Two matched ball bearings sit on a motor's output shaft, against a flange. Something has to clamp their inner rings from the front, so that their ground-in preload of 200 N is reached.

- The shaft has an M12 x 0.75 thread, from 0.6 to 4 mm ahead of the front bearing's face.
- The inner ring's face is 12 to 17 mm in diameter. The outer ring and the balls must not be touched.
- A fixed housing piece surrounds the place: 19.5 mm in diameter, and 4.5 mm deep from the bearing's face.
- A push of 200 N on the shaft passes through this piece into the bearing.
- It is tightened on the bench, before the shaft goes into its housing, and must not work loose afterwards. Adhesive is allowed.
- It runs in a greased space at 35 r/min. 3,000 are needed a year.

Because the shaft is still on the bench, an ordinary spanner can reach the nut, and a plain hexagon will do. Hexagon bar of 16 mm across flats needs no milling, and its 18.5 mm corners clear the 19.5 mm room by 0.5 mm all round. The next common size, 17 mm, would be 19.6 mm over its corners and would rub.

At 4 mm thick the nut stays 0.5 mm short of the room's end and covers all 3.4 mm of the shaft's thread, about 4.5 turns. That is ample for a few hundred newtons. Nothing in the nut's shape keeps it from working loose, so it is locked with adhesive: a drop of threadlocker in the nut's clean thread, kept out of the open bearing.

Both faces are chamfered to 15.6 mm, inside the inner ring's 17 mm, so only that ring is pressed. Thread and bearing face are cut in one chucking, because a crooked face would tilt the ring. Without a mark the two faces would look alike, and the nut could go on the wrong way round, with the less true face against the ring. So the other face has a turned V-groove, 14 mm in diameter, 0.4 mm wide and 0.2 mm deep, which must face away from the bearing. It is cut along with that face's chamfer. 11SMnPb30 cuts cleanly at this fine pitch and is blackened against rust.

The model, in build123d:

```python
"""Bearing nut."""

from math import radians, tan
from build123d import *

OUTPUT_BEARING = (12, 28, 8)  # 7001A, 30 degrees
NUT_FLATS = 16
NUT_T = 4
NUT_FACE_D = 15.6
MARK_D, MARK_DEPTH = 14, 0.2  # a V-groove in the face that looks away from the bearing, z = 0


def slope(angle):
    return tan(radians(angle))


def figure(points, plane=Plane.XY):
    with BuildSketch(plane) as sketch:
        Polygon(*points, align=None)
    return sketch.sketch


def half_section(*points):
    """The (radius, z) outline of a round piece."""
    return figure(points, Plane.XZ)


def hexagon(flats, z):
    with BuildSketch(Plane.XY.offset(z)) as sketch:
        RegularPolygon(flats / 2, 6, major_radius=False)
    return sketch.sketch


face, rim = NUT_FACE_D / 2, NUT_FLATS / 2 + 2
edge = (rim - face) * slope(30)
with BuildPart() as nut:
    extrude(hexagon(NUT_FLATS, 0), NUT_T)
    revolve(half_section((0, 0), (face, 0), (rim, edge), (rim, NUT_T - edge), (face, NUT_T), (0, NUT_T)), Axis.Z, mode=Mode.INTERSECT)
    revolve(half_section((MARK_D / 2 - MARK_DEPTH, 0), (MARK_D / 2 + MARK_DEPTH, 0), (MARK_D / 2, MARK_DEPTH)), Axis.Z, mode=Mode.SUBTRACT)
    Hole(OUTPUT_BEARING[0] / 2)

result = nut.part
```
